Between the two arms of a training robot stands a shared peg stand, and this piece carries its peg plate 80 mm above its foot plate. Bought angle brackets, 58 mm wide, join it to both plates on all four sides; each has two M6 holes 30 mm apart, 18 mm from the plate, and their threads in the plates lie 48 mm from the stand's middle. Should an arm drive its finger into a peg place, the plate is pressed down with up to 500 N, 90 mm off the middle; the stand is used indoors, and 100 are needed a year.

The plate threads settle the width: 2 × (48 - 18) = 60 mm, square because all four sides are alike. Slotted 6063 profile of that size is stock material, so the piece is simply sawn to 80 mm.

Each side has two 8 mm slots, 30 mm apart, in line with the bracket holes. Slot nuts go in from the ends and slide to height, so nothing is drilled or tapped.

The worst push gives 500 × 0.09 = 45 N m. Across 60 mm that is 750 N upward on the far side, less its half of the push, 250 N: 500 N, shared by two M6 screws. The brackets take 30 mm at each end and leave 20 mm between them. The hollow core saves mass where bending needs little metal.

The model, in FreeCAD:

```python
"""Middle column."""

import FreeCAD as App
import Part
from FreeCAD import Vector

SLOT = [(4, 0), (4, 2), (7, 2), (7, 5.5), (3.2, 9.6)]  # half an 8 mm profile slot: width, depth
COLUMN = dict(w=60, d=60, h=80, slots=(-15, 15))


def whole(half):
    """An outline from its right half."""
    return [*half, *((-a, b) for a, b in reversed(half))]


def prism(outline, height):
    """An outline extruded along z (drawn in x, y)."""
    points = [Vector(x, y, 0) for x, y in outline]
    return Part.Face(Part.makePolygon(points + points[:1])).extrude(Vector(0, 0, height))


def profile_outline(w, d, slots):
    """Slotted profile, face by face."""
    points = []
    for turn, (half, depth) in enumerate([(w / 2, d / 2), (d / 2, w / 2)] * 2):
        face = [(1 - half, -depth)]
        for s in slots:
            face += [(s - a, z - depth) for a, z in SLOT] + [(s + a, z - depth) for a, z in reversed(SLOT)]
        face += [(half - 1, -depth), (half - 0.3, 0.3 - depth)]
        for _ in range(turn):
            face = [(-y, x) for x, y in face]
        points += face
    return points


def profile_void(w, d):
    arm, x, y, skin_x, skin_y = 5.5, w / 2 - 12, d / 2 - 12, w / 2 - 2.5, d / 2 - 2.5
    half = [(arm, -skin_y), (arm, -y), (x, -y), (x, -arm), (skin_x, -arm)]
    return whole(half + [(a, -b) for a, b in reversed(half)])


c = COLUMN

column = prism(profile_outline(c["w"], c["d"], c["slots"]), c["h"])
void = prism(profile_void(c["w"], c["d"]), c["h"])

result = column.cut(void)
Part.show(result)
```
